Piston of a flat pneumatic gripper, with a return spring beneath it. Datum: centre of its underside.

- Bore 36 × 25 mm, corners R10.5; 9.8 mm from its floor to the stop pads; stroke 6.2 mm
- Seal: quad ring, 1.78 mm cord
- Spring: Ø19.2 outside, Ø14.6 inside; its lower seat is 8.7 mm below the bore's floor, and it must keep 17.3 mm of length at the bottom of the stroke
- Cover: pocket Ø21.9, 7.6 mm deep above the pads, with a 0.4 mm chamfer at its mouth to clear a radius at the piston
- Rod: Ø7.98, its end 6.8 mm up, with an M5 countersunk screw, head Ø11.2; anaerobic sealant on its thread and under its head keeps the air from passing
- Two magnets, 3 × 6, at (±8.3, −9.7), their middles 5.2 mm below the underside; the floor has pockets 5.2 mm wide and 8.7 mm deep for them
- Air at 6.5 bar on either side; spring force up to 226 N
- The rod does the guiding, in a Ø14 hub of the housing that stands 3.4 mm above the bore's floor, inside the spring
- 1,500 a year

The space between floor and pads, less the stroke, leaves a plate 3.6 mm thick. That is too thin to house a spring, so a cup rises from it into the cover's pocket. The cup is Ø21.5 outside and Ø19.8 inside, and seats the spring 8.65 mm above the underside; with the well below, that gives the 17.3 mm asked for.

The air's force now reaches the rod through the cup's floor. I make that 2.4 mm thick, with 0.5 mm radii in its corners and round the cup's foot, and estimate about 60 MPa in a grip, to be tested. A Ø13.6 hub inside the spring holds the rod's seat and the countersunk screw.

I mill it from 7075-T6 flat bar and hard anodise it. The plate stays 0.15 mm clear of the bore, since the rod guides it. Two Ø4.6 legs, 8.4 mm long, carry the magnets in blind holes and let the piston in one way round only.

CAD program (build123d, mm):

```python
"""Piston."""

from math import radians, tan
from build123d import *

HEIGHT = 41.3
EDGE = 0.3
MOUTH = 0.2
DRILL_POINT = 140
SEAT_Z = HEIGHT - 5.2
COVER_T = 5.1
SPIGOT_L = 3
STOP_H = 0.5
COVER_SKIN = 1
BORE_L, BORE_W, BORE_R = 36, 25, 10.5
PISTON_T, PISTON_PLAY, PISTON_CHAMFER = 3.6, 0.15, 0.2  # the rod guides the piston, which stays clear of the bore
PISTON_Z = SEAT_Z - SPIGOT_L - STOP_H - PISTON_T
QUAD_GROOVE_DEPTH = 1.55
QUAD_GROOVE_W = 2
CUP_D, CUP_BORE_D, CUP_HUB_D, CUP_HUB_Z, CUP_FLOOR, CUP_GAP = 21.5, 19.8, 13.6, 3.8, 2.4, 0.15
CUP_R = 0.5  # in both corners of the cup's floor and round its foot, which carry the piston's force and the blows at the stops
CUP_TOP = SEAT_Z + COVER_T - COVER_SKIN - CUP_GAP - PISTON_Z  # from the piston's underside
PISTON_HOLE_D = 5.5
PISTON_SINK_D = 11.4
MAGNET_HOLE_D = 3.1
MAGNET_HOLE_DEPTH = 6.2
MAGNETS = [(-8.3, -9.7), (8.3, -9.7)]
LEG_D = 4.6
LEG_L = 8.4
GUIDE_D = 8
ROD_SEAT_D, ROD_SEAT_DEPTH = GUIDE_D + 0.03, 3  # in the piston; it is 8 H7 after anodising
UPWARD = (Align.CENTER, Align.CENTER, Align.MIN)
DOWNWARD = (Align.CENTER, Align.CENTER, Align.MAX)


def point_length(d):
    """The length of a drill's point."""
    return d / 2 / tan(radians(DRILL_POINT / 2))


def hole(*steps, mouth=0.0, point=False):
    """A stepped hole down from z = 0: (diameter, depth) from the mouth inward."""
    r = steps[0][0] / 2
    outline, z = [(0, 0), (r + mouth, 0)], -mouth
    for d, depth in steps:
        outline += [(d / 2, z), (d / 2, -depth)]
        z = -depth
    outline.append((0, z - point * point_length(steps[-1][0])))
    with BuildPart(mode=Mode.PRIVATE) as tool:
        with BuildSketch(Plane.XZ):
            Polygon(*dict.fromkeys(outline), align=None)
        revolve(axis=Axis.Z)
    return tool.part


def below(x, y, z=0):
    return Location((x, y, z), (180, 0, 0))


def oval(grow=0.0):
    """The bore's outline, grown all round."""
    with BuildSketch(mode=Mode.PRIVATE) as outline:
        RectangleRounded(BORE_L + 2 * grow, BORE_W + 2 * grow, BORE_R + grow)
    return outline.sketch


def seal_groove(depth):
    with BuildSketch(mode=Mode.PRIVATE) as outline:
        add(oval())
        add(oval(-depth), mode=Mode.SUBTRACT)
    return outline.sketch


with BuildPart() as piston:
    extrude(oval(-PISTON_PLAY), PISTON_T)
    chamfer(piston.edges().filter_by(Plane.XY), PISTON_CHAMFER)
    Cylinder(CUP_D / 2, CUP_TOP, align=UPWARD)
    extrude(Plane.XY.offset(PISTON_T / 2) * seal_groove(QUAD_GROOVE_DEPTH), QUAD_GROOVE_W / 2, both=True, mode=Mode.SUBTRACT)

    # The spring's cup, and the hub with the rod's seat and the screw
    Cylinder(CUP_BORE_D / 2, CUP_TOP - CUP_FLOOR, align=UPWARD, mode=Mode.SUBTRACT)
    with Locations((0, 0, CUP_HUB_Z)):
        Cylinder(CUP_HUB_D / 2, CUP_TOP - CUP_HUB_Z, align=UPWARD)
    rounds = piston.edges().filter_by(GeomType.CIRCLE)
    corners = rounds.filter_by_position(Axis.Z, CUP_TOP - CUP_FLOOR - 0.01, CUP_TOP - CUP_FLOOR + 0.01)
    foot = rounds.filter_by(lambda e: abs(e.radius - CUP_D / 2) < 0.01).sort_by(Axis.Z)[0]
    fillet([*corners, foot], CUP_R)
    with Locations(below(0, 0, CUP_HUB_Z)):
        add(hole((ROD_SEAT_D, ROD_SEAT_DEPTH), mouth=EDGE), mode=Mode.SUBTRACT)
    with Locations((0, 0, CUP_TOP)):
        CounterSinkHole(PISTON_HOLE_D / 2, PISTON_SINK_D / 2, counter_sink_angle=90)

    # Legs for the magnets
    with Locations(*MAGNETS):
        Cylinder(LEG_D / 2, LEG_L, align=DOWNWARD)
    with Locations(*[below(x, y, -LEG_L) for x, y in MAGNETS]):
        add(hole((MAGNET_HOLE_D, MAGNET_HOLE_DEPTH), mouth=MOUTH / 2), mode=Mode.SUBTRACT)

result = piston.part
```
